Screwed under the lid's hinge block, this part holds the lid of a waffle iron to a fixed barrel, 23 mm across and 73.5 mm long, and turns about it through 100 degrees. With the origin on the hinge axis at mid-width, rear +y and up +z with the lid closed, the block offers bosses for 2.9 mm tapping screws at (±40, -18), facing down at z = 2.6 mm, and its side walls leave room out to x = ±45.5; the inner face of its front wall is an arc of 106.5 mm radius about the cooking plate's centre at y = -123, and its back wall leans 15 degrees forward and ends between the knuckles at z = 15.5 mm, where its inner face is at y = 5.2; hollow 16 mm pivots come in from both sides, each turned with the lid by a tongue 5 mm wide, and four leads rise from one pivot's bore into the block. No lead may show at any angle, each side takes up to 50 N, and the yearly number is 200,000.

Two knuckles, a plate to screw up and a cover over the barrel are wanted, and one moulding in glass-filled PBT does all three.

The knuckles are 23 mm across like the barrel and run from x = 37.2 to 45, which leaves 0.45 mm beside the barrel's ends. When the lid is pressed down, the slotted tops of pivot and knuckle meet, and at 50 N the bearing pressure is 50 / ((16 - 5.2) × 7.8) = 0.6 MPa. The bores are about 0.15 mm larger than the pivots, as nothing turns in them.

A slot 5.2 mm wide through the top of each knuckle takes the pivot's tongue, and in one of them the leads come up through it.

Between the knuckles a hood 2 mm thick arches over the barrel, 0.9 mm clear of it, and shuts the block so that the leads stay hidden. The plate is 4 mm thick, with the screw heads sunk 1.3 mm. A slide cores each bore from its own side.

The part in CadQuery (millimetres):

```python
"""Knuckle plate, as it lies with the lid closed.

The origin is the cooking plate's centre; the hinge axis lies at y = 123, z = 0.
"""

from math import cos, radians, sin, tan
import cadquery as cq

OPEN = 100  # the lid at rest against its stop
DRAFT = 1
SLOPE = tan(radians(DRAFT))
CLEAR_3 = 3.4
WALL = 2.5
HINGE_Y = 123
KNUCKLE_R = 11.5
KNUCKLE_IN, KNUCKLE_OUT, SWING_R = 37.2, 45, 12.4
BLOCK_R = 104
BACK_LEAN = 15
KNUCKLE_PLATE_Z, KNUCKLE_PLATE_T, HEAD_SINK = -1.4, 4, 1.3
KNUCKLE_SCREWS, NIB_X = [(40, 105), (-40, 105)], 17
HOOD_T, HOOD_TOP = 2, 17.5  # the knuckle plate arches over the barrel and shuts the block
PIVOT_D = 16
DUCT_X, DUCT_W = 39.2, 5  # the leads come down a slot in the knuckle into the hollow pivot


def mirrored(*corners):
    """The corners of the +x half, then those of the other."""
    return [*corners, *[(-x, z) for x, z in reversed(corners)]]


def taper(d, z0, z1, draft=DRAFT):
    """A boss or core pin, d across at z0, that grows toward z1."""
    height = abs(z1 - z0)
    pin = cq.Solid.makeCone(
        d / 2,
        d / 2 + height * tan(radians(draft)),
        height,
        cq.Vector(0, 0, z0),
        cq.Vector(0, 0, 1 if z1 > z0 else -1),
    )
    return cq.Workplane(obj=pin)


def barrel_room():
    """What the barrel sweeps out of the knuckle plate as the lid opens."""
    a0, a1 = radians(OPEN), radians(180 - DRAFT)
    mid = (a0 + a1) / 2
    start = (SWING_R * cos(a0), SWING_R * sin(a0))
    end = (SWING_R * cos(a1), SWING_R * sin(a1))
    rear = (start[0] + 20 * sin(a0), start[1] - 20 * cos(a0))
    front = (end[0] - 15 * sin(a1), end[1] + 15 * cos(a1))
    sides = (
        cq.Workplane("XZ")
        .polyline(mirrored((KNUCKLE_IN + 20 * SLOPE, -20), (KNUCKLE_IN - 20 * SLOPE, 20)))
        .close()
        .extrude(160, both=True)
    )
    return (
        cq.Workplane("YZ", origin=(0, HINGE_Y, 0))
        .moveTo(*start)
        .threePointArc((SWING_R * cos(mid), SWING_R * sin(mid)), end)
        .lineTo(*front)
        .lineTo(rear[0], front[1])
        .lineTo(*rear)
        .close()
        .extrude(50, both=True)
        .intersect(sides)
    )


def knuckle_bore():
    return taper(PIVOT_D + 0.1, KNUCKLE_IN - 1, 90, 0.5)


knuckles = (
    cq.Workplane("XZ")
    .polyline(mirrored((KNUCKLE_OUT, 0), (KNUCKLE_OUT - 0.4, KNUCKLE_R)))
    .close()
    .revolve(360, (0, 0, 0), (1, 0, 0))
    .edges("%CIRCLE")
    .fillet(0.8)
    .translate((0, HINGE_Y, 0))
)

# its upstand bears on the block's back
lean = radians(BACK_LEAN)
back = [((KNUCKLE_R - WALL - 0.1 - h * sin(lean)) / cos(lean), h) for h in (0, 20)]
hood_back = (
    cq.Workplane("YZ", origin=(0, HINGE_Y, 0))
    .polyline([(-20, 0), *back, (-20, 20)])
    .close()
    .extrude(60, both=True)
)
hood_sides = (
    cq.Workplane("XZ")
    .polyline(mirrored((DUCT_X - 0.3, 0), (DUCT_X - 0.3 - 20 * SLOPE, 20)))
    .close()
    .extrude(160, both=True)
)
upstand = (
    cq.Workplane("YZ", origin=(0, HINGE_Y, 0))
    .polyline([
        (-3, 0),
        (10, 0),
        (10, HOOD_TOP),
        (2.4, HOOD_TOP),
        (2.3, SWING_R + HOOD_T + 0.7),
        (-2.5, SWING_R + HOOD_T - 0.3),
    ])
    .close()
    .extrude(50, both=True)
)
hood = (
    cq.Workplane("YZ", origin=(0, HINGE_Y, 0))
    .circle(SWING_R + HOOD_T)
    .extrude(50, both=True)
    .union(upstand)
    .intersect(hood_sides)
    .intersect(hood_back)
)

plate = (
    cq.Workplane("XY", origin=(0, HINGE_Y - KNUCKLE_R + 2 - 15, KNUCKLE_PLATE_Z))
    .rect(2 * KNUCKLE_OUT - 0.2, 30)
    .extrude(KNUCKLE_PLATE_T)
    .cut(
        cq.Workplane("XY", origin=(0, 0, KNUCKLE_PLATE_Z - 1))
        .circle(BLOCK_R + WALL + 0.3)
        .extrude(KNUCKLE_PLATE_T + 2)
    )
    .union(knuckles)
    .union(hood)
    .cut(barrel_room())
)
for turn in (90, -90):
    plate = plate.cut(knuckle_bore().rotate((0, 0, 0), (0, 1, 0), turn).translate((0, HINGE_Y, 0)))

duct = (
    cq.Sketch()
    .push([(DUCT_X + 5, 0), (-DUCT_X - 5, 0)])
    .rect(10, DUCT_W + 0.2)
    .reset()
    .vertices()
    .fillet(1)
)
plate = plate.cut(
    cq.Workplane("XY", origin=(0, HINGE_Y, PIVOT_D / 2 - 1))
    .placeSketch(duct)
    .extrude(5, taper=-DRAFT)
)

nibs = (
    cq.Workplane("XY", origin=(0, HINGE_Y - SWING_R - 0.1 - 2.5, KNUCKLE_PLATE_Z - 1.8))
    .pushPoints([(NIB_X, 0), (-NIB_X, 0)])
    .box(1.6, 2.5, 1.8, centered=(True, False, False))
)
plate = plate.union(nibs)

for x, y in KNUCKLE_SCREWS:
    plate = plate.cut(taper(6.2, KNUCKLE_PLATE_Z + HEAD_SINK, KNUCKLE_PLATE_Z).translate((x, y, 0)))
plate = plate.cut(
    cq.Workplane("XY")
    .pushPoints(KNUCKLE_SCREWS)
    .circle(CLEAR_3 / 2)
    .extrude(20, both=True)
)

result = plate
```
